A robot's computer gives off 15 W inside a closed body. This part brings the heat out through an arch under the chin. Datum: middle of the arch's ceiling at its rear wall; x across, y forward, z up.

- The ceiling is flat for x ±33, then turns down on 18 mm radii. There are 100 mm of length at the ceiling, and the chin above recedes lower down.
- The computer's flat base, 70 x 44, lies on the part through an opening, centred on y 70; screws M3 at (±31.5, 53) and (±31.5, 87).
- The body is held by M3 screws at (±31.5, 11) and (±31.5, 35).
- A roller bracket bears from below at z -34, with M3 screws at (-3.5, 67) and (3.5, 31), and pushes up with 200 N.
- A blower sends air forward from the rear wall.
- Wet grass, grit. 1,000 a year.

The air runs forward and the section can stay the same all along, so this is an extrusion: 6063, sawn to 99 mm, tapped in a jig and anodised against wet grass.

The base is 4 mm thick in the middle and follows the arch's shoulders with 0.4 mm to spare. Fifteen fins, 2.4 mm thick at 7 mm pitch, hang down to z -34, where their tips give the roller bracket its seat. They offer about 0.07 m². At 10 W/m²K that is some 21 K over the air with the blower running, still to be tested. Without it, warm air stays caught under the base between the fins: at 2 to 3 W/m²K it would be some 70 to 110 K, so the computer must switch off when the blower stops.

The pitch comes from the screws. At 7 mm, every hole at x ±31.5 and ±3.5 falls midway between two fins. The 4.6 mm gap there lets the drill through, and lets the bracket's long screws up to the base. The front is sawn at 33 degrees so that the fins lean back under the chin.

CAD program (build123d, mm):

```python
"""Heat sink, in the robot's coordinates: the brief's datum lies at (0, -33, 194), and x and y run the opposite way to the brief's."""

import math
from build123d import *

SINK_Y, SINK_TOP, SINK_BASE = (-132, -33), 194, 4
ARCH_HALF = 33
ARCH_R = 18
FIN_COUNT, FIN_PITCH, FIN_T, FIN_TIP, FIN_RAKE = 15, 7, 2.4, 160, 33  # the fins hang out of the arch
SINK_SCREWS = [(x, y) for x in (-31.5, 31.5) for y in (-68, -44)]
COMPUTER_Y = -103
COMPUTER_SCREWS = [(x, COMPUTER_Y + y) for x in (-31.5, 31.5) for y in (-17, 17)]
ROLLER_AT = (-82, 147)
FORK_SCREWS = [(3.5, -18), (-3.5, 18)]
CUT = Mode.SUBTRACT


def slab(sketch, z0, z1, mode=Mode.ADD, on=Plane.XY):
    """Extrudes a flat sketch from z0 to z1 of a plane."""
    return extrude(on.offset(z0) * sketch, z1 - z0, dir=on.z_dir, mode=mode)


def discs(points, d):
    with BuildSketch() as flat:
        with Locations(*points):
            Circle(d / 2)
    return flat.sketch


def outline(corners):
    with BuildSketch() as flat:
        Polygon(*corners, align=None)
    return flat.sketch


def holes(points, d, z0, z1, on=Plane.XY):
    slab(discs(points, d), z0, z1, CUT, on)


def slope(degrees):
    return math.tan(math.radians(degrees))


BACK = Plane((0, 0, 0), x_dir=(-1, 0, 0), z_dir=(0, 1, 0))


def fin_section():
    """The heat sink's extrusion: corners (x, z). Its base follows the arch."""
    arch = lambda x: SINK_TOP - ARCH_R + math.sqrt((ARCH_R - 0.4) ** 2 - (abs(x) - ARCH_HALF) ** 2) if abs(x) > ARCH_HALF else SINK_TOP
    fins = [(k - (FIN_COUNT - 1) / 2) * FIN_PITCH for k in range(FIN_COUNT)]
    back = [(x, round(arch(x), 1)) for x in (fins[-1] + FIN_T / 2, 47, 43, 38, ARCH_HALF)]
    corners = back + [(-x, z) for x, z in back[::-1]]
    for x in fins:
        root = min(SINK_TOP - SINK_BASE, round(arch(min(abs(x + FIN_PITCH / 2) + FIN_PITCH / 3, fins[-1])) - 3))
        corners += [(x - FIN_T / 2, FIN_TIP), (x + FIN_T / 2, FIN_TIP)] + [(x + FIN_T / 2, root), (x + FIN_PITCH - FIN_T / 2, root)] * (x < fins[-1])
    return corners


SINK_TAPS = SINK_SCREWS + COMPUTER_SCREWS + [(x, ROLLER_AT[0] + y) for x, y in FORK_SCREWS]

drop = SINK_TOP - FIN_TIP + 1
with BuildPart() as sink:
    slab(outline(fin_section()), *SINK_Y, on=BACK)
    slab(outline([(SINK_Y[0], SINK_TOP), (SINK_Y[0], SINK_TOP - drop), (SINK_Y[0] + drop * slope(FIN_RAKE), SINK_TOP - drop)]), -60, 60, CUT, Plane.YZ)
    holes(SINK_TAPS, 3, SINK_TOP - SINK_BASE, SINK_TOP)

result = sink.part
```
